This is the rear shell of a drone's tilting camera ball. From the ball's centre, a front shell meets it on a plane 22 mm ahead, with four 2.9 mm tapping screws 22 mm to each side and 36 mm up and down. The camera is fixed to that front shell; it is 26 mm wide and 40 mm high and reaches 36 mm behind the centre. On the left, a tilt motor 35 mm across meets the shell 19 mm out, with four M2.5 screws on a 14 mm circle. On the right, a bearing housing 24 mm across lies 28.2 to 34.2 mm out. The ball turns between arms 35 mm to each side, in a hollow of 58.2 mm radius. Camera load is 10 N in a hard landing. Sun and rain; 150 a year.

The camera must drop in from the front, and the two pivots must stay in line. One print in ASA gives the shell and both pivot seats together, in 0.15 mm layers for a smooth outside.

Outside it is a sphere of 57 mm radius, cut flat 34.2 mm to each side, so it clears the arms by 0.8 mm. Walls are 2 mm. The front is closed by a 6 mm bulkhead, which takes the four screws. Its 30 x 62 mm opening passes the camera.

The motor lies in a 37 mm pocket, 1 mm clear all round, and its screws clamp a 2.5 mm floor. That floor ends 3.5 mm from the camera's side.

Opposite, a 24.3 mm pocket takes the bearing's housing. The 0.3 mm of play is meant for glue: the housing is bonded while the axle centres it, so the print's accuracy doesn't set the alignment.

The part in FreeCAD (millimetres):

```python
"""Ball body."""

import math

import FreeCAD as App
import Part
from FreeCAD import Vector

PRINT_FIT = 0.3
CLEAR = {2: 2.4, 2.2: 2.5, 2.5: 2.9, 2.9: 3.2, 3: 3.4, 4: 4.5, 5: 5.5}  # clearance holes by screw size
PILOT = {2.2: 1.7, 2.9: 2.3}  # pilot holes of the tapping screws
BALL_R = 57
BALL_HALF, BALL_SEAM, BALL_WALL = 34.2, 22, 2
CHEEK = (35, 40)  # inner and outer face
TILT_MOTOR = (35, 16, 6, 14, 19, 2.5)
FACE_SCREWS = (44, 72)
BEARING = (12, 21, 5)
SEAT_D, SEAT_LIP, SEAT_WAY = 24, 1, 19  # its seat: outside, and the shoulder's thickness and bore


def grid(dx, dy, x=0, y=0):
    return [(x + i * dx / 2, y + j * dy / 2) for i in (-1, 1) for j in (-1, 1)]


def ring_of(diameter, count=4, start=0):
    angles = [math.radians(start + 360 * k / count) for k in range(count)]
    return [(diameter / 2 * math.cos(a), diameter / 2 * math.sin(a)) for a in angles]


TILT_SEAT = CHEEK[0] - TILT_MOTOR[1]  # where the tilt motor's rotor meets the ball


def sideways(radius, length, y, x=0, z=0):
    """A cylinder on the ball's side, which runs outward from y."""
    return Part.makeCylinder(radius, length, Vector(x, y, z), Vector(0, math.copysign(1, y), 0))


def ball_slice(radius, half, front):
    """The ball between its two flat sides, up to x = front."""
    ball = Part.makeSphere(radius).rotated(Vector(0, 0, 0), Vector(1, 0, 0), 90)
    return ball.common(Part.makeBox(100 + front, 2 * half, 200, Vector(-100, -half, -100)))


room = ball_slice(BALL_R - BALL_WALL, BALL_HALF - BALL_WALL, BALL_SEAM - 6)
room = room.cut(sideways(TILT_MOTOR[0] / 2 + 3, 30, TILT_SEAT - 2.5))
room = room.cut(sideways(SEAT_D / 2 + 2.5, 30, BEARING[2] + SEAT_LIP + 2 - BALL_HALF))

body = ball_slice(BALL_R, BALL_HALF, BALL_SEAM).cut(room)

opening = Part.makeBox(8, 30, 62, Vector(BALL_SEAM - 8, -15, -31))
opening = opening.makeFillet(4, [e for e in opening.Edges if e.BoundBox.XLength > 7])
body = body.cut(opening)

for y, z in grid(*FACE_SCREWS):
    body = body.cut(Part.makeCylinder(PILOT[2.9] / 2, 7, Vector(BALL_SEAM - 7, y, z), Vector(1, 0, 0)))

body = body.cut(sideways(TILT_MOTOR[0] / 2 + 1, 30, TILT_SEAT))
body = body.cut(sideways(TILT_MOTOR[2] / 2, 6, TILT_SEAT - 3))
for x, z in ring_of(TILT_MOTOR[3], start=45):
    body = body.cut(sideways(CLEAR[2.5] / 2, 6, TILT_SEAT - 3, x, z))

seat = BEARING[2] + SEAT_LIP - BALL_HALF
body = body.cut(sideways((SEAT_D + PRINT_FIT) / 2, 10, seat))  # the bearing's seat is bonded in while the axle centres it
body = body.cut(sideways(SEAT_WAY / 2 + 0.5, 6, seat + 3))

result = body.removeSplitter()
Part.show(result)
```
